A user sets the end cushioning of an air cylinder with this part, using a screwdriver from above. It throttles a 2 mm hole from shut to about 1.6 mm² in three turns. All heights are in mm above the edge of that hole, in one stepped bore:

- M5 x 0.5 thread from 3.5 to 9.1
- 6 mm smooth bore from 9.1 to 13.85, for a 3.5 x 1.5 O-ring
- a cone with rounded edges, opening to 7 mm at 15.8
- a snap ring of 0.8 mm wire and 6.2 mm inside diameter, its underside at 17.7, fitted after the needle
- the cap's top face at 20.5, which nothing may pass

The air peaks at 26 bar. The setting must hold by itself, and the part must not come out when it is unscrewed too far. Someone will overtighten it: allow for 1 N m. Needed: 6,000 a year.

Every feature but the screwdriver slot is round, so I turn it from C360 brass, which cuts cleanly at this size, and nickel plate it.

The tip's radius grows by 0.2 mm per millimetre and is 1 mm at the seat. Three turns lift it 1.5 mm, which leaves 0.7 mm radius in the hole: π(1² - 0.7²) = 1.6 mm².

The O-ring sits in a groove with a 3.6 mm root, centred at 11.3 mm. The gap is 1.2 mm for a 1.5 mm cord, and that squeeze also holds the setting. Fully open, the groove ends at 13.8 mm, still inside the 6 mm bore.

A 6.8 mm flange tops out at 16.2 mm, so it meets the snap ring after exactly three turns, with the head flush with the cap. In the other direction a collar lands on the bore's floor 0.2 mm after the cone touches, so a heavy hand can't spoil the seat.

The model, in CadQuery:

```python
"""Cushion needle."""

import cadquery as cq

CORD_GAP = 1.2
CORD_GROOVE_W = 2
NEEDLE_HEAD_D = 5
SNAP_BORE_D = 7
NEEDLE_BORE_D = 6
NEEDLE_BORE_Z = 40.1
NEEDLE_SEAT_Z = 31
ORIFICE_D = 2
NEEDLE_THREAD_D = 5
NEEDLE_PITCH = 0.5
NEEDLE_TURNS = 3
SNAP_WIRE = 0.8
SNAP_TOP_Z = 49.5
NEEDLE_TIP, NEEDLE_CONE_TOP, NEEDLE_STEM_D, NEEDLE_TAPER = -2.5, 2.5, 3, 0.2
NEEDLE_THREAD_FROM, NEEDLE_THREAD_TO, NEEDLE_NECK_D = 4.3, 8.2, 4.2
COLLAR_D, COLLAR_EDGE, COLLAR_GROOVE_Z, SHANK_D = NEEDLE_BORE_D - 0.2, 0.1, 11.3, NEEDLE_BORE_D - 0.1  # the O-ring lies between collar and shank
RETAINER_D, RETAINER_H = SNAP_BORE_D - 0.2, 0.7  # the flange that meets the snap ring
COLLAR_FROM = NEEDLE_BORE_Z - NEEDLE_SEAT_Z + 0.2  # it lands before a forced cone can spoil the seat
RETAINER_TOP = SNAP_TOP_Z - SNAP_WIRE - NEEDLE_SEAT_Z - NEEDLE_TURNS * NEEDLE_PITCH
NEEDLE_TOP, NEEDLE_SLOT_W, NEEDLE_SLOT_DEPTH = 19, 1, 1.2


def needle_profile():
    """Corners (radius, z) of the cushion needle, from its tip to its head."""
    cone = lambda z: ORIFICE_D / 2 + NEEDLE_TAPER * z
    thread, neck, collar, head = NEEDLE_THREAD_D / 2, NEEDLE_NECK_D / 2, COLLAR_D / 2, NEEDLE_HEAD_D / 2
    root, groove = NEEDLE_BORE_D / 2 - CORD_GAP, CORD_GROOVE_W / 2
    shank, retainer, under = SHANK_D / 2, RETAINER_D / 2, RETAINER_TOP - RETAINER_H
    return [(0, NEEDLE_TIP), (cone(NEEDLE_TIP), NEEDLE_TIP), (NEEDLE_STEM_D / 2, NEEDLE_CONE_TOP), (NEEDLE_STEM_D / 2, NEEDLE_THREAD_FROM),
            (neck, NEEDLE_THREAD_FROM), (thread, NEEDLE_THREAD_FROM + 0.4), (thread, NEEDLE_THREAD_TO), (neck, NEEDLE_THREAD_TO), (neck, COLLAR_FROM),
            (collar - COLLAR_EDGE, COLLAR_FROM), (collar, COLLAR_FROM + COLLAR_EDGE), (collar, COLLAR_GROOVE_Z - groove), (root, COLLAR_GROOVE_Z - groove),
            (root, COLLAR_GROOVE_Z + groove), (shank, COLLAR_GROOVE_Z + groove), (shank, under - (retainer - shank)), (retainer, under),
            (retainer, RETAINER_TOP), (head, RETAINER_TOP), (head, NEEDLE_TOP), (0, NEEDLE_TOP)]


needle = cq.Workplane("XZ").polyline(needle_profile()).close().revolve(360, (0, 0, 0), (0, 1, 0))
slot = cq.Workplane("XY", origin=(0, 0, NEEDLE_TOP)).box(RETAINER_D, NEEDLE_SLOT_W, 2 * NEEDLE_SLOT_DEPTH)

result = needle.cut(slot)
```
